A thyristor at one end of a power module gets its trigger pulse from a tab at the other end. This track carries the pulse along the ceramic: 150 mA at 2.5 V. From the ceramic's centre, in mm:

- A 0.4 wire is bonded at (-22.6, -6.9), with a foot 1 long in y. The bonding tool needs 0.3 of copper beyond the foot.
- The tab's foot is soldered at x 28.3 to 31.1, y -6.9 to -4.7, with 0.3 of copper round it.
- The ceramic ends at x = 32.7 and y = -8.7; leave 0.9 bare.
- Power copper lies above y = -4.8 left of x = -11.7, and another piece reaches from x = -10.8 to 27.2 above y = -6.5. Keep 0.9 from the first. The second belongs to the same thyristor and needs 0.5.
- The top face is 0.3 above the ceramic.

We need 200,000 a year.

Room, not current, decides the width. Along the ceramic's edge the track may run from y = -7.8 to -7.0, so it is 0.8 mm wide. Its section of 0.24 mm² and the roughly 40 mm of narrow run make about 3 mΩ, which is nothing against a 2.5 V pulse.

Both ends widen for their joints. At the wire the land is 1.8 mm wide, which leaves 0.4 mm beyond each end of the 1 mm bond foot. It stops at x = -11.7, before the neighbouring copper begins. Under the tab there is a 3.4 mm square pad.

The piece is blanked from 0.3 mm oxygen-free copper foil, which bonds directly to the ceramic. It is too slender to handle alone, so it should stay in its carrier strip until it lies on the ceramic.

CAD program (build123d, mm):

```python
"""Long gate track."""

from math import radians, tan
from build123d import *

DRAFT, PLAY = 0.5, 0.2
BODY_L = 69.2
RIM_Z, RIM_T = 24, 0.9
SKIRT_Z = 0.2
LEAN = (RIM_Z - SKIRT_Z) * tan(radians(DRAFT))
RIM_X = BODY_L / 2 - LEAN
COVER_END = 26.2
LIP_X = RIM_X - RIM_T - PLAY
CERAMIC_W = 17.4
FOIL_T = 0.3
FOIL_R = 0.2
GAP, LAND = 0.9, 0.3  # bare ceramic round each island, and copper round what is soldered on
TRACK_W = 0.8
BOND_LAND = 1.8
FOIL_Y = CERAMIC_W / 2 - GAP
CHIP = 12
CHIP_X = (-18, 8)
BEND_R = 0.8
TAB_W = 2.8
TAB_T = 0.8
TAB_X = (COVER_END + LIP_X) / 2  # middle of the tab
GATE_TAB_Y = 6.9
TAB_HEEL = 3.4
SEAT = CHIP / 2 + LAND
MID_FROM = CHIP_X[0] + SEAT + GAP
GATE_PAD = (TAB_X - TAB_W / 2 - LAND, TAB_X + TAB_W / 2 + LAND)
PAD_L = TAB_HEEL - BEND_R - TAB_T / 2 + LAND
LONG_GATE_TRACK = [(CHIP_X[0] - SEAT, MID_FROM - GAP, -FOIL_Y, BOND_LAND - FOIL_Y),
                   (CHIP_X[0], GATE_PAD[1], -FOIL_Y, TRACK_W - FOIL_Y), (*GATE_PAD, -FOIL_Y, PAD_L - GATE_TAB_Y)]


def patch(x0, x1, y0, y1, z=0):
    """A level rectangle, by its edges."""
    return Face.make_rect(x1 - x0, y1 - y0, Plane(((x0 + x1) / 2, (y0 + y1) / 2, z), x_dir=(1, 0, 0)))


patches = LONG_GATE_TRACK

with BuildPart() as copper:
    with BuildSketch() as plan:
        add([patch(*edges) for edges in patches])
        fillet(plan.vertices(), FOIL_R)
    extrude(amount=FOIL_T)

result = copper.part
```
